- One of two identical plates, welded back to back in the middle of a two-phase stepper. Each gives its phase five poles and carries 1.83 µWb. We need 4,000,000 a year.
- Datums: the joint plane, the axis, and the terminals' direction. Angles are anticlockwise, seen from the coil.
- The second plate is this one turned over about the terminals' direction. The two sets of poles must end up 18° apart.
- Cup over the coil: 5.5 mm inside. Its five poles, one at +9°, narrow from 1.3 to 0.35 mm and end 1.0 mm from the joint.
- Its rim is notched for clocking, with two edges at 45° either side of the terminals' direction, each passing 0.62 mm behind the axis.
- Magnet: 2.9 mm across, inside the poles.
- Coil: 3.85 mm bore, 5.2 outside, 1.85 long, on a 0.05 mm washer.
- Terminal block: rests 2.55 mm from the axis. Its slot, 1.14 x 0.54 mm for both plates together, runs up to 3.55 mm.

Two plates from one tool is the main aim. A 0.45 mm half-sheared pip and a 0.47 mm hole sit at mirrored places, so each plate's pip enters the other's hole when they lie back to back. The claws stand midway between the cup's, with one 27° clockwise of the terminals. Turning the plate over therefore shifts them by the 18° asked for.

The plate is DC01, 0.25 mm, nickel plated and stamped in a progressive die. A forming die then raises the claws and curves them to a 3.2 mm bore, which leaves 0.15 mm to the magnet and 0.075 to the coil. They are 1.3 mm wide at the root and 1.55 high; the five roots carry 1.13 T.

The 5.46 mm rim pilots the cup with 0.02 mm a side, and a 0.08 chamfer leads it on. An ear fills the cup's notches with 0.02 mm of play. A tab 1.1 mm wide rises to 3.5 mm for the terminal block.

The part in FreeCAD (millimetres):

```python
"""Inner yoke. A ring with five claws, an ear on +y that lies in the cup's notches, and a tab on the ear."""

import math

import FreeCAD as App
import Part
from FreeCAD import Vector

CAN_D = 6.0
IRON_T = 0.25  # sheet of the cups and yokes
WINDOW_TURN = 45
NOTCH_EDGE = -0.62  # the notches in the cup's rim begin here, for the ear
CAN_R = CAN_D / 2
CLAWS = 5
STEP = 360 / (4 * CLAWS)
STATOR_BORE = 3.2
CLAW_H, CLAW_SHOULDER, CLAW_ROOT_W, CLAW_TIP_W = 1.55, 0.85, 1.3, 0.35
CLAW_BEND = IRON_T / 2
RELIEF_D = 4.2  # between the claws' roots
CLAW_KNEE = IRON_T + CLAW_BEND
OUTER_CLAW_ANGLE = 90 - STEP / 2  # the cup's claw, seen from the joint; seen from the coil, as here, it is at 99. Turning the second half over sets it one step from the first
INNER_CLAW_ANGLE = 180 - OUTER_CLAW_ANGLE - 2 * STEP
INNER_YOKE_D, RIM_CHAMFER = 5.46, 0.08
EAR_Y, EAR_PLAY = 2.55, 0.02
TAB_W, TAB_Y, TAB_CHAMFER = 1.1, 3.5, 0.15  # carries the terminal block
PIP_H, PIP_CHAMFER = 0.15, 0.04  # half sheared
YOKE_PIP_D, YOKE_PIP_PLAY, YOKE_PIP_AT = 0.45, 0.02, 1.8
LEAD_IN = 0.1
Z_AXIS = Vector(0, 0, 1)


def claw():
    """One pole claw on +x, bent up from its plate and curved to the bore."""
    bore, foot, root = STATOR_BORE / 2, RELIEF_D / 2 + LEAD_IN, CLAW_ROOT_W / 2
    back, bend = bore + IRON_T, bore + CLAW_KNEE

    def bend_arc(radius):
        """The quarter turn from the plate to the claw, about the bend's centre."""
        mid = radius * math.sqrt(0.5)
        return Part.Arc(
            Vector(0, bend, CLAW_KNEE - radius),
            Vector(0, bend - mid, CLAW_KNEE - mid),
            Vector(0, bend - radius, CLAW_KNEE),
        ).toShape()

    plate = Part.makePolygon([Vector(0, bend, 0), Vector(0, foot, 0), Vector(0, foot, IRON_T), Vector(0, bend, IRON_T)])
    upright = Part.makePolygon([Vector(0, back, CLAW_KNEE), Vector(0, back, CLAW_H), Vector(0, bore, CLAW_H), Vector(0, bore, CLAW_KNEE)])
    section = Part.Wire(plate.Edges + [bend_arc(CLAW_BEND)] + upright.Edges + [bend_arc(CLAW_KNEE)])
    ring = Part.Face(section).revolve(Vector(0, 0, 0), Z_AXIS, 360)

    # taper
    corners = [(-root, 0), (root, 0), (root, CLAW_SHOULDER), (CLAW_TIP_W / 2, CLAW_H), (-CLAW_TIP_W / 2, CLAW_H), (-root, CLAW_SHOULDER), (-root, 0)]
    taper = Part.Face(Part.makePolygon([Vector(0, y, z) for y, z in corners]))
    return ring.common(taper.extrude(Vector(CAN_R, 0, 0)))


def pip(diameter):
    """The peg that a half shear puts under a plate."""
    peg = Part.makeCylinder(diameter / 2, PIP_H, Vector(0, 0, -PIP_H))
    rim = [e for e in peg.Edges if abs(e.CenterOfMass.z + PIP_H) < 1e-6]
    return peg.makeChamfer(PIP_CHAMFER, rim)


pole, peg = claw(), pip(YOKE_PIP_D)

yoke = Part.makeCylinder(INNER_YOKE_D / 2, IRON_T)
yoke = yoke.makeChamfer(RIM_CHAMFER, [e for e in yoke.Edges if abs(e.CenterOfMass.z - IRON_T) < 1e-6])

# ear
ear_corner = NOTCH_EDGE + EAR_PLAY
ear = Part.makeBox(CAN_D, CAN_D, IRON_T, Vector(ear_corner, ear_corner, 0))
ear = ear.rotated(Vector(0, 0, 0), Z_AXIS, WINDOW_TURN)
ear = ear.common(Part.makeCylinder(CAN_R, IRON_T))
yoke = yoke.fuse(ear).removeSplitter()
yoke = yoke.cut(Part.makeBox(CAN_D, CAN_R, 3 * IRON_T, Vector(-CAN_R, EAR_Y, -IRON_T)))

tab = Part.Face(Part.makePolygon([
    Vector(-TAB_W / 2, 0, 0),
    Vector(TAB_W / 2, 0, 0),
    Vector(TAB_W / 2, TAB_Y - TAB_CHAMFER, 0),
    Vector(TAB_W / 2 - TAB_CHAMFER, TAB_Y, 0),
    Vector(-TAB_W / 2 + TAB_CHAMFER, TAB_Y, 0),
    Vector(-TAB_W / 2, TAB_Y - TAB_CHAMFER, 0),
    Vector(-TAB_W / 2, 0, 0),
])).extrude(Vector(0, 0, IRON_T))
yoke = yoke.fuse(tab).removeSplitter()
yoke = yoke.cut(Part.makeCylinder(RELIEF_D / 2, 3 * IRON_T, Vector(0, 0, -IRON_T)))

poles = [pole.rotated(Vector(0, 0, 0), Z_AXIS, INNER_CLAW_ANGLE + i * 360 / CLAWS) for i in range(CLAWS)]
yoke = yoke.multiFuse(poles + [peg.translated(Vector(YOKE_PIP_AT, YOKE_PIP_AT, 0))]).removeSplitter()
yoke = yoke.cut(Part.makeCylinder(YOKE_PIP_D / 2, PIP_H, Vector(YOKE_PIP_AT, YOKE_PIP_AT, IRON_T - PIP_H)))
yoke = yoke.cut(Part.makeCylinder((YOKE_PIP_D + YOKE_PIP_PLAY) / 2, 3 * IRON_T, Vector(-YOKE_PIP_AT, YOKE_PIP_AT, -IRON_T)))

result = yoke.removeSplitter()
Part.show(result)
```
